A cine camera on a drone is held at its base and steadied at its top. This piece links the top to a 25 mm cross tube above it, which comes down until the piece lies on the camera.

Datum: the tube's axis, over the camera's centre line. Two clamps grip the tube 10 mm to each side. Their lower faces are 15 below the axis, and their screws stand 16 ahead of and behind it. We use our stock M3 x 40 screws, heads 17 above the axis. The camera's 1/4-20 top thread is nominally 39 behind the axis, and moves 10 forward and 24 back when the camera is balanced. A hand knob with a 12 mm collar does it up from above.

Allow 52 N in any direction, half the payload at 3 g. Thirty a year.

The screws decide the thickness. They end 23 below the tube's axis, so a 9 mm plate under the clamps gives 8 mm of M3 thread and keeps the tips 1 mm clear of the camera. Threading the plate itself matters, because nuts would sit on the camera's top.

It is milled from 6061-T6 flat bar and anodised with the threads masked. The front is 30 mm wide for the four M3 holes, with an 18 x 20 mm window between them to save weight. Behind, it tapers to 16 mm at 71 mm from the axis.

The knob's slot is 6.6 mm wide and lets the screw stand anywhere from 29 to 63 mm back. At its rear end there is still about 6 mm of metal at each side, so the 12 mm collar bears fully. If 52 N lifts there, the section at the slot's front end sees only about 6 MPa. The two 6 mm strips beside the window, which pass the moment on to the front screws, see the most: 76 N x 26 mm on 162 mm³, about 12 MPa, where 6061-T6 yields at some 240 MPa.

The part in build123d (millimetres):

```python
"""Camera shoe.

z = 0 is the face that lies on the camera, 24 below the tube's axis; x = y = 0 is under the brief's datum, and +y points to the rear.
"""

from build123d import *

M3_CLEAR = 3.4
TRIPOD_CLEAR = 6.6
HALF = 15  # half the width of the front
CLAMP_SCREW = 16  # from the tube's axis to each screw
PAIR = 10  # two clamps side by side stand this far each way
KNOB_Y = 39
SHOE = 9
TILT_BALANCE = (-10, 24)


def mirrored(points):
    """A whole outline from its right half, listed from the bottom up."""
    return points + [(-x, y) for x, y in reversed(points)]


def clamp_place(clamp):
    """A clamp is (x, y, the angle of its tube) on a plate."""
    return Pos(clamp[0], clamp[1]) * Rot(0, 0, clamp[2])


def clamp_screws(clamps):
    return [tuple((clamp_place(clamp) * Pos(0, side * CLAMP_SCREW)).position)[:2] for clamp in clamps for side in (1, -1)]


def rounded(points, radius):
    with BuildSketch() as outline:
        Polygon(*points, align=None)
        fillet(outline.vertices(), radius)
    return outline.sketch


def holes(points, diameter=M3_CLEAR):
    with Locations(*points):
        Circle(diameter / 2, mode=Mode.SUBTRACT)


def windows(points, width, height, radius=3):
    with Locations(*points):
        RectangleRounded(width, height, radius, mode=Mode.SUBTRACT)


def slide_slot(start, travel, width):
    """For a screw at start that slides so far each way along the sketch's y."""
    with Locations((start[0], start[1] + sum(travel) / 2)):
        SlotCenterToCenter(travel[1] - travel[0], width, rotation=90, mode=Mode.SUBTRACT)


PAIR_SET = [(x, 0, 0) for x in (-PAIR, PAIR)]

with BuildPart() as shoe:
    with BuildSketch():
        add(rounded(mirrored([(HALF, -21), (HALF, 20), (8, KNOB_Y + TILT_BALANCE[1] + 8)]), 3))
        holes(clamp_screws(PAIR_SET), 3)  # M3
        slide_slot((0, KNOB_Y), TILT_BALANCE, TRIPOD_CLEAR)
        windows([(0, 0)], 18, 20, 4)
    extrude(amount=SHOE)

result = shoe.part
```
